This bracket joins a robot's shoulder roll drive to the drive that twists the upper arm. Datum: the point where both axes meet; y runs backward along the roll axis, z up.

- Roll drive: output face at y = 32, facing back; 26 mm pilot, eight M5 on a 66 circle, 3 mm dowel.
- Twist drive: output face at z = −78, facing up; 26 mm pilot, six M4 on a 54 circle, 3 mm dowel.
- Peak moment 120 N·m, rated 78, about either horizontal axis.
- The shoulder's round cover reaches 67 mm from the roll axis at its front, above the twist drive. From y = −34 it narrows to 58 mm at y = −16, and it ends at y = 31.
- A 4.2 mm cable leaves the roll drive's centre and enters the twist drive's. It is tied to stick-on mounts, 10 mm square, one near each drive.
- A rear cover needs two M3 threads at x = ±17, z = −48; a collar needs one at x = ±40, z = −73.
- Six a year, indoors.

Two faces at right angles, and little height between them, call for a stiff L in one piece. At six a year I mill it from a block.

The foot can only be 10 mm thick: it fills z = −78 to −68 and clears the round cover's front by 1 mm. Farther back the narrower cover leaves room for the M4 heads and the cable. Where it meets the upright it is 50 mm wide, so 120 N·m gives 120,000 / (50 × 10² / 6) = 144 MPa. 6061 yields at about 275, but under changing load it lasts at only about 95, too little for the inner corner, so I choose 7075, which yields at about 400 in so thick a block.

The alloy alone doesn't save that corner. The rated 78 N·m gives 94 MPa, and a sharp corner at least doubles it, to about 190; under changing load 7075 lasts at only about 160, so the bracket could crack there and drop the arm. The inner corner therefore has a 4 mm radius: that cuts the factor to about 1.5, so 140 MPa, and stays 1 mm clear of the M4 heads.

The upright is 16 mm thick. The M5 heads sink 6 mm into it and still clamp 10 mm. The same 6 mm makes a channel, 13 mm wide, that takes one of the cable's mounts. At its lower end a 10 mm hole leads the cable through to the foot. A 15 mm channel would leave walls of only 0.4 mm beside two of the M5 heads' pockets; 13 mm leaves 1.4 mm and still takes the mount. The upright narrows from an 82 mm round at the drive to 50 mm at the foot.

CAD program (FreeCAD, mm):

```python
"""Shoulder bracket."""

import math
import FreeCAD as App
import Part
from FreeCAD import Vector

PITCH = {2: 0.4, 2.5: 0.45, 3: 0.5, 4: 0.7, 5: 0.8, 6: 1, 10: 1.5}  # ISO 261
CLEAR = {2: 2.4, 2.5: 2.9, 3: 3.4, 4: 4.5, 5: 5.5, 6: 6.6, 10: 11, 12: 14}  # ISO 273, medium; M12 has 0.5 more


def frame(origin, z, x):
    return App.Placement(origin, App.Rotation(x, z.cross(x), z, "ZXY"))


def polar(radius, angle):
    return radius * math.cos(math.radians(angle)), radius * math.sin(math.radians(angle))


def circle_of(diameter, count, start=0):
    return [polar(diameter / 2, start + 360 * k / count) for k in range(count)]


# Drive outputs: bolt circle, number of screws, screw size
LARGE = (66, 8, 5)
MEDIUM = (54, 6, 4)
PILOT = 26
DOWEL_HOLE = 3.03
FOOT_T = 10
J2_FACE = 32
J3_FACE = 78
J2_OUT = frame(Vector(0, J2_FACE, 0), Vector(0, -1, 0), Vector(0, 0, -1))
J3_OUT = frame(Vector(0, 0, -J3_FACE), Vector(0, 0, -1), Vector(0, 1, 0))
STEM = 25
UPRIGHT_T = 16
CORNER_R = 4  # a sharp inner corner would crack under changing load
CHEEK_SCREWS, COLLAR_SCREW = [(-17, -48), (17, -48)], [(0, -73)]
CHEEK_T = 11


def spot(axis, point, along):
    """The point whose sketch coordinates are (x, y) across Z, (y, z) across X or (x, z) across Y."""
    u, v = point
    return Vector(*{"X": (along, u, v), "Y": (u, along, v), "Z": (u, v, along)}[axis])


def across(axis, along):
    turn = {
        "X": App.Rotation(Vector(1, 1, 1), 120),
        "Y": App.Rotation(Vector(1, 0, 0), 90),
        "Z": App.Rotation(),
    }[axis]
    return App.Placement(spot(axis, (0, 0), along), turn)


def joined(arcs):
    """The face inside a round of corners (one point) and arcs (three points), joined by lines."""
    edges = []
    for arc, following in zip(arcs, arcs[1:] + arcs[:1]):
        if len(arc) == 3:
            edges.append(Part.Arc(*arc).toShape())
        if (arc[-1] - following[0]).Length > 1e-6:
            edges.append(Part.LineSegment(arc[-1], following[0]).toShape())
    return Part.Face(Part.Wire(edges))


def belt(*discs):
    """What a belt encloses that runs anticlockwise round discs (u, v, radius) and points (u, v)."""
    discs = [(*d, 0)[:3] for d in discs]
    normals = []
    for a, b in zip(discs, discs[1:] + discs[:1]):
        way = math.atan2(b[1] - a[1], b[0] - a[0])
        normals.append(math.degrees(way - math.acos((a[2] - b[2]) / math.dist(a[:2], b[:2]))))
    arcs = []
    for k, (u, v, r) in enumerate(discs):
        sweep = (normals[k] - normals[k - 1]) % 360
        shares = (0, 0.5, 1) if r else (0,)
        arcs.append([Vector(u, v, 0) + Vector(*polar(r, normals[k - 1] + share * sweep), 0) for share in shares])
    return joined(arcs)


def prism(axis, sketch, start, end):
    face = sketch.transformed(across(axis, start).toMatrix())
    return face.extrude(spot(axis, (0, 0), end - start))


def holes(axis, points, d, start, end, at=App.Placement()):
    way = at.Rotation.multVec(spot(axis, (0, 0), end - start))
    return [Part.makeCylinder(d / 2, abs(end - start), at.multVec(spot(axis, p, start)), way) for p in points]


def tapped(axis, points, m, start, end, at=App.Placement()):
    """Blind threads, with the tap drill's run-out."""
    run_out = end + math.copysign(2.5 * PITCH[m], end - start)
    return holes(axis, points, m, start, end, at) + holes(axis, points, m - PITCH[m], end, run_out, at)


def reamed(axis, points, d, start, end, at=App.Placement()):
    """Blind fits, with the drill's run-out."""
    run_out = end + math.copysign(1, end - start)
    return holes(axis, points, d, start, end, at) + holes(axis, points, round(d - 0.2, 1), end, run_out, at)


CENTRE = [(0, 0)]


def out_screws(size):
    out, out_count, out_screw = size
    return circle_of(out, out_count, 180 / out_count)


def out_dowel(size):
    out, out_count, out_screw = size
    return [polar(out / 2, 90 / out_count)]


def output_seat(size, at, thickness):
    """Where a link meets a drive's output: H7 pilot bore, bolt circle and dowel hole."""
    out, out_count, out_screw = size
    tools = holes("Z", CENTRE, PILOT, 0, -thickness, at)
    tools += holes("Z", out_screws(size), CLEAR[out_screw], 0, -thickness, at)
    if thickness > CHEEK_T:
        tools += reamed("Z", out_dowel(size), DOWEL_HOLE, 0, -5, at)
    else:
        tools += holes("Z", out_dowel(size), DOWEL_HOLE, 0, -thickness, at)
    return tools


def bracket_foot():
    half = ((STEM, J2_FACE), (STEM, J2_FACE + FOOT_T), (STEM - 6, J2_FACE + UPRIGHT_T))
    return belt((0, 0, 40), *half, *((-x, y) for x, y in reversed(half)))


def make_shoulder_bracket():
    top, floor, back = FOOT_T - J3_FACE, J2_FACE + FOOT_T, J2_FACE + UPRIGHT_T
    foot = prism("Z", bracket_foot(), -J3_FACE, top)
    upright = prism("Y", belt((0, 0, 41), (-STEM, top), (STEM, top)), J2_FACE, back)
    y, z = J2_FACE - CORNER_R, top + CORNER_R  # the middle of the inner corner's radius
    arc = [Vector(y, z, 0) + Vector(*polar(CORNER_R, angle), 0) for angle in (0, -45, -90)]
    corner = prism("X", joined([
        [Vector(J2_FACE + 1, top - 1, 0)],
        [Vector(J2_FACE + 1, z + 1, 0)],
        [Vector(J2_FACE, z + 1, 0)],
        arc,
        [Vector(y - 1, top, 0)],
        [Vector(y - 1, top - 1, 0)],
    ]), -STEM, STEM)
    bracket = foot.fuse(upright).fuse(corner).removeSplitter()

    tools = [prism("Y", belt((0, 0, 6.5), (0, -56, 6.5)), floor, back)]
    tools += output_seat(LARGE, J2_OUT, UPRIGHT_T)
    tools += holes("Z", out_screws(LARGE), 9.4, -FOOT_T, -UPRIGHT_T, J2_OUT)
    tools += output_seat(MEDIUM, J3_OUT, FOOT_T)
    tools += holes("Y", [(0, -57.5)], 10, J2_FACE, floor)
    tools += tapped("Y", CHEEK_SCREWS, 3, back, back - 6)
    for side in (-1, 1):
        tools += tapped("X", COLLAR_SCREW, 3, side * 41, side * 34)  # starts clear of the round side
    for tool in tools:
        bracket = bracket.cut(tool)
    return bracket.removeSplitter()


result = make_shoulder_bracket()
Part.show(result)
```
